Cleaners take the brush and squeegee out of a scrubbing robot through an opening in its left side, and this door closes it; it must come off by hand after a quarter turn of a knob with a coin slot. Measured from the knob's axis, 60 mm above the floor, the opening is an arc of 37 mm radius ahead and above, slopes down to a shoulder 4 mm up at 81 mm behind, and is open below between two sills, whose tops lie 26 mm down at the rear and 34 mm down at the front. It is in a 3 mm wall that leans 1° and whose outside is 247.3 mm from the robot's middle at this height, up to 30 mm behind the axis; from there the wall curves inward at 167 mm radius, to 233 mm at the opening's front edge. The knob has a 50 mm head, 3 mm thick, and a 10 mm stem whose 44 mm latch turns 90° behind the wall and squeezes a 3 mm rubber washer to 2.1 mm against the door, a rubber skirt hangs from the door's lower edge, walls and furniture knock against the door, and 1,000 are needed a year.

The door is a shallow ABS cap, moulded with a 3 mm face. It overlaps the opening's edge by 3 mm, so knocks pass into the wall and not into the latch. Its rim follows the wall's lean and curve with 0.2 mm of play.

The knob's head sits flush in a 51 mm hole, backed by a 56 mm pad, so the knob doesn't catch on furniture. The door's front edge still can: the face is flat, and stands about 19 mm off the curved wall there, with only a 1.5 mm round. A hub behind the pad guides the stem. Two 4 mm pegs stop the latch at each end of its quarter turn. Closed, it reaches 7 mm behind the opening's edge.

A springy hook at the rear edge snaps behind the wall, and a lug locates the front edge. Both stand on the sills, and between the opening's ends they keep the door from shifting; ribs beside them join them to the rim. The rim has 0.6° of draft, and the gate sits on the lower edge.

The part in CadQuery (millimetres):

```python
"""Left door. x to the robot's right, y forward, z up; the origin lies on the floor under the robot's middle, and the knob's axis at y = 110, z = 60."""

from math import asin, atan2, cos, hypot, pi, radians, sin, tan
import cadquery as cq

SHEET = 1.9
WALL, DRAFT, FINE_DRAFT = 3, 1, 0.6  # mouldings
STRAIGHT = 80
BASE_Z0, DECK_Z, BASE_HALF = 22, 168, 248
SKIRT_Z1 = 34
SILL_Z = 26
DOOR_X, DOOR_Y0, DOOR_SHOULDER, DOOR_R, KNOB_Y, KNOB_Z, KNOB_D = 251.5, 26, 66, 40, 110, 60, 50
LATCH_X = 237.8
LATCH_W = 12
KNOB_STEM = 10
DOOR_GATE_Y = 60
FRICTION_WASHER = 3
SHOULDER_R = 10


def base_half(z):
    return BASE_HALF - (z - BASE_Z0) * tan(radians(DRAFT))


def block(x0, x1, y0, y1, z0, z1):
    return cq.Workplane("XY").box(x1 - x0, y1 - y0, z1 - z0, centered=False).translate((x0, y0, z0))


def pin(d, x0, x1, y, z, draft):
    """A round boss or hole that narrows from x0 inwards to x1."""
    length = x0 - x1
    return cq.Solid.makeCone(d / 2, d / 2 - length * tan(radians(draft)), length, cq.Vector(x0, y, z), cq.Vector(-1, 0, 0))


def door_outline(x, inset, z0=BASE_Z0):
    """The roller door from the side: an arch about the knob, and a slope down to its rear shoulder."""
    r, dy, dz = DOOR_R - inset, KNOB_Y - DOOR_Y0, KNOB_Z - DOOR_SHOULDER
    slope = atan2(dz, dy) + asin(DOOR_R / hypot(dy, dz))
    # centre of the rounded shoulder
    cy = DOOR_Y0 + SHOULDER_R
    cz = KNOB_Z + (DOOR_R - SHOULDER_R - (KNOB_Y - cy) * sin(slope)) / cos(slope)

    def arch(angle):
        return KNOB_Y + r * cos(angle), KNOB_Z + r * sin(angle)

    def shoulder(angle):
        return cy + (SHOULDER_R - inset) * cos(angle), cz + (SHOULDER_R - inset) * sin(angle)

    crest = pi / 2 + slope
    return (
        cq.Workplane("YZ", origin=(x, 0, 0))
        .moveTo(KNOB_Y + r, KNOB_Z)
        .threePointArc(arch(crest / 2), arch(crest))
        .lineTo(*shoulder(crest))
        .threePointArc(shoulder((crest + pi) / 2), shoulder(pi))
        .lineTo(DOOR_Y0 + inset, z0)
        .lineTo(KNOB_Y + r, z0)
        .close()
        .val()
    )


def door_prism(x0, x1, inset, z0=BASE_Z0):
    """The outline drawn inwards from x0 to x1, widening by the draft on its way."""
    spread = (x0 - x1) * tan(radians(FINE_DRAFT))
    return cq.Workplane(obj=cq.Solid.makeLoft([door_outline(x0, inset, z0), door_outline(x1, inset - spread, z0 - spread)]))


floor, inside = DOOR_X - WALL, DOOR_Y0 + WALL + 0.15

# the base's skin, with clearance
half = base_half(0) + 0.2
skin = (
    cq.Workplane("XY")
    .placeSketch(cq.Sketch().rect(2 * half, 2 * half).vertices().fillet(half - STRAIGHT))
    .extrude(DECK_Z, taper=DRAFT)
)

door = (
    door_prism(DOOR_X, 228, 0)
    .faces(">X").edges().fillet(1.5)
    .cut(door_prism(floor, 220, WALL, BASE_Z0 + WALL))
    .cut(skin)
)

knob = cq.Workplane("YZ", origin=(floor, KNOB_Y, KNOB_Z))
door = door.union(knob.circle((KNOB_D + 6) / 2).extrude(-WALL))
door = door.union(pin(18, floor - WALL, LATCH_X + SHEET + 0.7 * FRICTION_WASHER, KNOB_Y, KNOB_Z, DRAFT))

# latch stops
for y, z in ((KNOB_Y + LATCH_W / 2 + 2, KNOB_Z + 16), (KNOB_Y - 16, KNOB_Z - LATCH_W / 2 - 2)):
    door = door.union(pin(4, floor - WALL, LATCH_X, y, z, FINE_DRAFT))

catch = base_half(KNOB_Z) - WALL - 0.1
snap = (
    cq.Workplane("XY", origin=(0, 0, SKIRT_Z1 + 0.2))
    .polyline([
        (floor, inside),
        (catch, inside),
        (catch, inside - 0.95),
        (catch - 1.5, inside - 0.95),
        (catch - 4, inside + 0.4),
        (catch - 4, inside + 1.6),
        (floor, inside + 1.8),
    ])
    .close()
    .extrude(KNOB_Z - 2 - SKIRT_Z1 - 0.2)
)
door = door.union(snap)

# lug
narrowing = 2 * (floor - 232.5) * tan(radians(FINE_DRAFT))
lug = (
    cq.Workplane("YZ", origin=(floor, KNOB_Y + DOOR_R - WALL - 1.35, SILL_Z + 6.2))
    .rect(2.6, 12)
    .workplane(offset=232.5 - floor)
    .rect(2.6 - narrowing, 12 - narrowing)
    .loft()
)
door = door.union(lug)

for y, z0, z1 in ((inside - 1.5, SKIRT_Z1 + 0.2, KNOB_Z - 2), (KNOB_Y + DOOR_R - WALL - 1, SILL_Z + 0.2, SILL_Z + 12.2)):
    door = door.union(block(222, floor, y, y + 2, z0, z1).cut(skin))

door = door.union(block(base_half(BASE_Z0) + 0.2, DOOR_X - 1.5, DOOR_GATE_Y - 4, DOOR_GATE_Y + 4, BASE_Z0 - 0.2, BASE_Z0 + 1))  # land for the gate

door = door.cut(cq.Workplane("YZ", origin=(floor, KNOB_Y, KNOB_Z)).circle((KNOB_D + 1) / 2).extrude(WALL))
door = door.cut(pin(KNOB_STEM + 0.3, floor, LATCH_X, KNOB_Y, KNOB_Z, FINE_DRAFT))

result = door.mirror("YZ")
```
